- Two of these hold the carrying handle of a 3.3 kg walking robot, one at each end of a leg servo that they also support.
- Measure from the deck's top face, midway between the two M3 deck screws (9 mm apart, fore and aft).
- Servo flange: seats 7.9 mm behind that point; M4 screws at heights 12.5 and 29.0 mm. The case ends 5 mm inboard. A stalled servo loads the pair with up to 390 N, 16 mm behind the seat.
- Handle: turns on a level M5 screw at height 43.5 mm, directly above the datum. A 12 mm disc spring presses on the outboard face with 500 N, and a lock nut sits inboard.
- The handle's backward travel ends on a 3 × 12 mm dowel pin, parallel to the pivot, 8.6 mm behind it and 2.2 mm above. It stands out on the outboard side.
- One piece for left and right; 40 a year.

Servo and handle share one upright, so it starts as 9.5 × 19.05 mm bar of 6061-T6, milled to 15.9 mm below the top, with M4 threads through it for the flange and two M3 threads in its foot.

The height follows from the disc spring. Its 6 mm radius above a pivot at 43.5 mm reaches 49.5, so a 50 mm post seats it fully. The pivot hole is 5.3 mm, clear of the M5 screw.

The stop pin's centre lies 8.6 mm back, but the block ends at 7.9. An ear 3.2 mm deep and 8 mm high at the top carries the metal round the pin and leaves 1 mm of wall behind it. Making the whole post deeper would put metal where the servo's flange must seat.

The pin's hole is 2.98 mm for a press fit. It goes right through with a lead-in at both ends, so the pin can go in from either side and the same post serves left and right.

CAD program (OpenSCAD, mm):

```openscad
// Handle post.

$fn = 96;
eps = 0.01;

IN_3_16 = 4.76;
IN_3_8 = 9.525;
IN_5_8 = 15.875;
IN_3_4 = 19.05;
LEAD_IN = 0.3;
DECK_T = IN_3_16;
DECK_GAP = 22.2;
DECK_TOP = DECK_GAP + DECK_T;
EAR_Y = 8.25;
LIFT_Z = 47.75;
BLOCK_W = IN_3_8;
BLOCK_L = IN_5_8;
HANDLE_POST_H = 50;
BLOCK_EARS = [for (j = [1, -1]) LIFT_Z - DECK_TOP + j * EAR_Y];
BLOCK_FEET = [-4.5, 4.5];
BLOCK_THREAD = 6.5;
BLOCK_DRILL = 8;
HANDLE_D = IN_3_16;
HANDLE_Z = 70.5;
HANDLE_HOLE = 5.3;
HANDLE_RANGE = [-8, 122];  // forward it lies on the battery strap, and backward on a pin in each post, short of the middle legs' knuckles
EYE_W = 1.96 * HANDLE_D;
STOP_D = 3;
STOP_SEAT = 2.98;
STOP_ALONG = 6.4;
STOP_OUT = (EYE_W + STOP_D) / 2;
STOP_AT = [  // from the handle's pivot
    0,
    -STOP_ALONG * cos(HANDLE_RANGE[1]) + STOP_OUT * sin(HANDLE_RANGE[1]),
    STOP_ALONG * sin(HANDLE_RANGE[1]) + STOP_OUT * cos(HANDLE_RANGE[1])
];
STOP_EAR_L = IN_3_4 - BLOCK_L;  // an ear behind the post's top bears the pin
STOP_EAR_H = 8;

// A drilled and threaded hole that goes up from z = 0, with the drill's point.
module foot_hole(thread_d = 3, drill_d = 2.5) {
    rotate_extrude()
        polygon([
            [0, -eps],
            [thread_d / 2, -eps],
            [thread_d / 2, BLOCK_THREAD],
            [drill_d / 2, BLOCK_THREAD],
            [drill_d / 2, BLOCK_DRILL],
            [0, BLOCK_DRILL + drill_d / 2 / tan(59)]
        ]);
}

// The stop pin's seat, along x, with a lead-in at both ends.
module stop_hole() {
    r = STOP_SEAT / 2;
    end = BLOCK_W / 2;
    rotate([0, 90, 0])
        rotate_extrude()
            polygon([
                [0, -end - eps],
                [r + LEAD_IN + eps, -end - eps],
                [r, -end + LEAD_IN],
                [r, end - LEAD_IN],
                [r + LEAD_IN + eps, end + eps],
                [0, end + eps]
            ]);
}

module servo_block(height) {
    difference() {
        translate([-BLOCK_W / 2, -BLOCK_L / 2, 0])
            cube([BLOCK_W, BLOCK_L, height]);
        for (z = BLOCK_EARS)
            translate([0, 0, z])
                rotate([90, 0, 0])
                    cylinder(h = BLOCK_L + 2 * eps, d = 4, center = true);
        for (y = BLOCK_FEET)
            translate([0, y, 0])
                foot_hole();
    }
}

module post() {
    difference() {
        union() {
            servo_block(HANDLE_POST_H);
            translate([-BLOCK_W / 2, 0, HANDLE_POST_H - STOP_EAR_H])
                cube([BLOCK_W, BLOCK_L / 2 + STOP_EAR_L, STOP_EAR_H]);
        }
        translate([0, 0, HANDLE_Z - DECK_TOP]) {
            rotate([0, 90, 0])
                cylinder(h = BLOCK_W + 2 * eps, d = HANDLE_HOLE, center = true);
            translate(STOP_AT)
                stop_hole();
        }
    }
}

post();
```
